This ring moves the three jaws of a small chuck together and must hold them when released. It is spun by hand, then tightened to 11 N m with a loose 5 mm bar.

From the chuck's seat as zero, positive toward the work:

- Hub that it turns on: 24.98 mm.
- Circlip behind it: 1.7 to 2.9, lugs 33 mm across, fitted with pliers.
- Chuck body: 57 mm rear edge at 9, then a 52.5 mm recess up to 31.8 with a 2 mm corner radius.
- Standing housing: 58 mm face at -7.5, 50 mm nose up to -1. Chips must not pass it.
- Jaw teeth: from 29.8 to 31.8, pitch 4, 1.95 thick, flanks of 8 mm radius. Closed, the first jaw's teeth stand at radii 1.7 to 17.7, each next jaw's 1.33 further out; all move out 14.4.

When bar is gripped, two teeth of each jaw should share its 1,400 N push. Yearly quantity 1,500.

The jaws must stay put when the bar is let go, so the spiral has to be flat. A 4 mm pitch at radii of about 15 to 25 mm gives a slope of less than 3 degrees; friction of 0.1 holds up to 5.7. The rib makes two and a half turns, enough to push two teeth of each jaw inward. It is 1.9 mm thick and 2 mm high, with a 2.1 mm gap that a 2 mm cutter can enter.

I turn the ring from 42CrMo4 at 30 HRC, mill the spiral and then nitride. That hardens the rib without a quench that would warp it.

The rear is knurled at 56 mm for the fingers and has two 5.1 mm holes, 8 mm deep, for the bar. A 51 mm recess overlaps the housing's nose by 5.7 mm as a labyrinth. A 35 mm recess inside it gives the pliers room. End float is 0.2 mm.

The part in FreeCAD (millimetres):

```python
"""Scroll ring."""

import FreeCAD as App
import Part
from FreeCAD import Vector
from math import cos, radians, sin, sqrt, tan

EDGE = 0.5  # broken edges
BAR_HOLE = 5.1
THRUST_H = 10
SPACER_W = 0.5
HUB_CLIP = dict(thick=1.2)  # DIN 471 25 x 1.2
CLIP_LAND = 1.7
HEAD_FRONT = 29
SPIGOT_D = 50
POCKET_Z = 7
THRUST_Z = POCKET_Z + SPACER_W
COLLAR_Z = THRUST_Z + THRUST_H
SEAT_Z = 19
CHUCK_Z = COLLAR_Z + SEAT_Z
BODY_D, BODY_BACK, FLOOR = 57, 9, 29.5  # the spiral rib stands on FLOOR
HUB_D = 25
RECESS_D = 52.5
HUB_CLIP_Z = CLIP_LAND + HUB_CLIP["thick"]
SCROLL_PLAY, HEAD_GAP = 0.1, 0.8  # at the circlip and at the body, and the running gap to the head
KNURL_D, LIP_W, LIP_SLOPE = 56, 0.8, 1.7
KNURL_TEETH, KNURL_ANGLE, KNURL_DEPTH = 120, 30, 0.4  # diamond knurl: a set of grooves of each hand
SCROLL_BACK = HEAD_FRONT + HEAD_GAP - CHUCK_Z
SCROLL_SHOULDER, SCROLL_WEB = BODY_BACK - SCROLL_PLAY, HUB_CLIP_Z + SCROLL_PLAY
KNURL_END = SCROLL_SHOULDER - LIP_W - LIP_SLOPE
BOSS_D, BOSS_CHAMFER, LABYRINTH_D, PLIERS_D = RECESS_D - 0.5, 1.5, SPIGOT_D + 1, 35
SCROLL_HOLES, SCROLL_HOLE_Z, SCROLL_HOLE_DEPTH = (90, 270), 3.7, 8  # bar holes
JAWS = 3
JAW_L = 21
JAW_LAND = 2
CLOSED = JAW_LAND / 2 / tan(radians(60))
PITCH = 4
RIB_W = 1.9
RIB_H = 2
RIB_FIRST = -1
RIB_LAST = 14
TEETH = 5
FIRST_TOOTH = (JAW_L - (TEETH - 1 / JAWS) * PITCH) / 2  # turned round, jaw 3 has the teeth of jaw 1
RIB_START = CLOSED + FIRST_TOOTH + 3.5 * PITCH  # midway between two teeth of the closed first jaw


def polar(r, angle):
    return Vector(r * cos(radians(angle)), r * sin(radians(angle)), 0)


def spiral_arc(k):
    """Centre and radius of the rib's k-th arc. Arcs of 60 degrees about the corners of a hexagon rise one pitch a turn."""
    return polar(PITCH / 6, 60 * k + 120), RIB_START + (k + 0.5) * PITCH / 6


def spiral_point(k, angle, offset=0):
    """The point so many degrees along arc k, and so far outside the middle of the rib."""
    centre, radius = spiral_arc(k)
    return centre + polar(radius + offset, 60 * k + angle)


r, lip, top = KNURL_D / 2, SCROLL_SHOULDER - LIP_W, FLOOR + RIB_H
groove_l = (KNURL_END - SCROLL_BACK) / cos(radians(KNURL_ANGLE))

profile = [(LABYRINTH_D / 2, SCROLL_BACK), (r - EDGE, SCROLL_BACK), (r, SCROLL_BACK + EDGE), (r, KNURL_END),
           (BODY_D / 2, lip), (BODY_D / 2, SCROLL_SHOULDER), (BOSS_D / 2, SCROLL_SHOULDER),
           (BOSS_D / 2, top - BOSS_CHAMFER), (BOSS_D / 2 - BOSS_CHAMFER, top),
           (HUB_D / 2, top), (HUB_D / 2, SCROLL_WEB), (PLIERS_D / 2, SCROLL_WEB), (PLIERS_D / 2, 0),
           (LABYRINTH_D / 2, 0)]
points = [Vector(x, 0, z) for x, z in profile]
scroll = Part.Face(Part.makePolygon(points + points[:1])).revolve(Vector(0, 0, 0), Vector(0, 0, 1), 360)

# all but the spiral rib, which rises under 3 degrees, so it locks itself
flanks = []
for flank in (RIB_W / 2, -RIB_W / 2):
    flanks.append([Part.Arc(*(spiral_point(k, angle, flank) for angle in (0, 30, 60))).toShape()
                   for k in range(RIB_FIRST, RIB_LAST)])
ends = []
for k, way in ((RIB_FIRST, -1), (RIB_LAST, 1)):
    middle = spiral_point(k, 0) + polar(RIB_W / 2, 60 * k + 90 * way)
    ends.append(Part.Arc(spiral_point(k, 0, RIB_W / 2), middle, spiral_point(k, 0, -RIB_W / 2)).toShape())
outline = Part.Wire(flanks[0] + [ends[1]] + flanks[1][::-1] + [ends[0]])
rib = Part.Face(outline).extrude(Vector(0, 0, RIB_H))
rib.translate(Vector(0, 0, FLOOR))
scroll = scroll.cut(Part.makeCylinder(BODY_D / 2, RIB_H, Vector(0, 0, FLOOR)).cut(rib))

for angle in SCROLL_HOLES:
    start = polar(r + 1, angle) + Vector(0, 0, SCROLL_HOLE_Z)
    scroll = scroll.cut(Part.makeCylinder(BAR_HOLE / 2, SCROLL_HOLE_DEPTH + 1, start, polar(-1, angle)))

box = Part.makeBox(1, 1, groove_l, Vector(-0.5, -0.5, -groove_l / 2))
for hand in (1, -1):
    tilt = App.Rotation(Vector(1, 0, 0), hand * KNURL_ANGLE) * App.Rotation(Vector(0, 0, 1), 45)
    groove = App.Placement(Vector(r - KNURL_DEPTH + sqrt(0.5), 0, 0), tilt)
    grooves = []
    for i in range(KNURL_TEETH):
        turn = App.Placement(Vector(0, 0, (SCROLL_BACK + KNURL_END) / 2),
                             App.Rotation(Vector(0, 0, 1), i * 360 / KNURL_TEETH))
        grooves.append(box.transformed((turn * groove).toMatrix()))
    scroll = scroll.cut(grooves)

result = scroll
Part.show(result)
```
